- Joins an aircraft's removable tail to its fuselage tube. It stays in the tail tube and is slid out of the front tube after each day's work.
- Datum: the plane where the two tubes meet.
- Both tubes have a 30.4 mm bore.
- A horizontal M4 screw crosses the joint 45 mm ahead of the datum.
- A 3 mm dowel enters from the right, 25 mm behind it, to set the tail's angle.
- Cables and a 16 × 8 mm connector lie inside. So does a nylon spacer, 27.9 mm long and bonded across the bore round the M4 screw, so that tightening can't crush the tubes.
- Landing: a 0.9 kg tail at 8 g, its centre of mass 300 mm behind the datum, so 21 N m of bending. The fin adds 2 N m of twist.
- Dust and damp; 30 a year.

Bending of 21 N m and repeated sliding ask for a long, stiff, smooth plug. It is turned from 6061-T6 tube, 30.2 mm outside and 28 mm inside, so it slides with 0.2 mm of play and leaves plenty of room for the connector.

Its section modulus is 706 mm³, which puts the stress at only 30 MPa. Length matters more: 90 mm slides into the front tube, and 45 mm is bonded into the tail tube. The cross screw's 4.1 mm holes sit halfway along the sliding part, at the sides, where vertical bending hardly stresses the wall. Twist loads that screw with about 2 / 0.030 = 67 N.

The dowel hole pierces one wall. Both outer ends have a 0.5 mm chamfer to start them in the tubes.

The part in build123d (millimetres):

```python
"""Boom sleeve. z = 0 is its end in the tail tube, 45 mm behind the datum; z points forward and x to the right."""

from build123d import *

GLUE = 0.1  # bond line, and the play of a bonded seat
RIG_PIN = 3
BOOM_D = 32
BOOM_JOINT_Y = -554
BOOM_END_Y = -715
LOCK_Y, LOCK_HOLE, BOOM_PIN_Y = BOOM_JOINT_Y + 45, 4.1, (BOOM_JOINT_Y - 25, BOOM_END_Y + 18)
SLEEVE_D, SLEEVE_BORE, SLEEVE_IN, SLEEVE_BOND = 30.2, 28, 90, 45


def discs(plane, diameter, *centres):
    with BuildSketch(plane) as sketch:
        with Locations(*(centres or [(0, 0)])):
            Circle(diameter / 2)
    return sketch.sketch


def make_tube(diameter, bore, length):
    with BuildPart() as tube:
        extrude(discs(Plane.XY, diameter), length)
        Hole(bore / 2)
    return tube.part


CUT = Mode.SUBTRACT

with BuildPart() as sleeve:
    add(make_tube(SLEEVE_D, SLEEVE_BORE, SLEEVE_BOND + SLEEVE_IN))
    chamfer(sleeve.edges().filter_by(GeomType.CIRCLE).group_by(SortBy.RADIUS)[-1], 0.5)
    extrude(discs(Plane.YZ, LOCK_HOLE, (0, SLEEVE_BOND + LOCK_Y - BOOM_JOINT_Y)), BOOM_D, both=True, mode=CUT)
    extrude(discs(Plane.YZ, RIG_PIN + GLUE, (0, SLEEVE_BOND + BOOM_PIN_Y[0] - BOOM_JOINT_Y)), BOOM_D, mode=CUT)

result = sleeve.part
```
